A microscope's condenser must shift sideways until its light is centred, and then stay put. This part holds the condenser inside a cast carrier. Heights count from the floor of the carrier's recess.

- Recess: 56 mm across and 7.5 mm deep, with a 45 mm opening in its floor. The part slides on that floor, 2 mm each way.
- Condenser: its 36.96 mm sleeve reaches down to 3 mm height, and its 56 mm flange rests at 7.5 mm. It lifts out by hand, and the part must stay down.
- Two adjusting screws and a rear spring plunger, 120 degrees apart, push inward at 4 mm height with 1 mm tips. The plunger gives 6 to 9 N.
- An M4 thumbscrew, carried by this part, enters from the right at 4 mm height and locks the sleeve. It is tightened with 200 N mm.
- 5 to 35 °C, ethanol wipes, immersion oil.
- 3,000 a year.

Two limits set the outside. To cover the 45 mm opening when it sits 2 mm off centre, the ring must be wider than 49 mm. To move 2 mm inside a 56 mm recess, it must stay under 52 mm. It is 50 mm at the foot.

Above a 1 mm rim the outside tapers to 46.75 mm at the top, a slope of 1 in 4. The three tips press on this cone, so part of each push points down: 6 x 0.25 = 1.5 N from the plunger at its weakest, before friction. That keeps the ring on the floor while the condenser is lifted out.

The bore is 37 mm, 0.04 mm over the sleeve, and the ring is 7.5 mm high, so the flange rests on its top. At the thumbscrew the wall is 24.25 - 18.5 = 5.75 mm, or eight turns of M4. The screw pulls with about 200 / (0.2 x 4) = 250 N.

Everything but that one hole is round, so the ring is turned from 6061-T6 and then drilled and tapped. It is anodised black.

The part in FreeCAD (millimetres):

```python
"""Centring ring. z = 0 is the carrier's underside, 2.5 below the floor of its recess."""

import FreeCAD as App
import Part
from FreeCAD import Vector

LEFT = Vector(-1, 0, 0)
CARRIER_H = 10
CENTRING_Z = 6.5

edge = 0.3
outer = 50 / 2
bore = 37 / 2  # 37 mm condenser sleeve

corners = [
    Vector(outer - edge, 0, 2.5),
    Vector(outer, 0, 2.5 + edge),
    Vector(outer, 0, 3.5),
    Vector(46.75 / 2, 0, CARRIER_H),
    Vector(bore + edge, 0, CARRIER_H),
    Vector(bore, 0, CARRIER_H - edge),
    Vector(bore, 0, 2.5 + edge),
    Vector(bore + edge, 0, 2.5),
]
section = Part.Face(Part.makePolygon(corners + corners[:1]))
ring = section.revolve(Vector(0, 0, 0), Vector(0, 0, 1), 360)

seat_hole = Part.makeCylinder(4 / 2, 8 + 1, Vector(24.5 + 1, 0, CENTRING_Z), LEFT)

result = ring.cut(seat_hole)
Part.show(result)
```
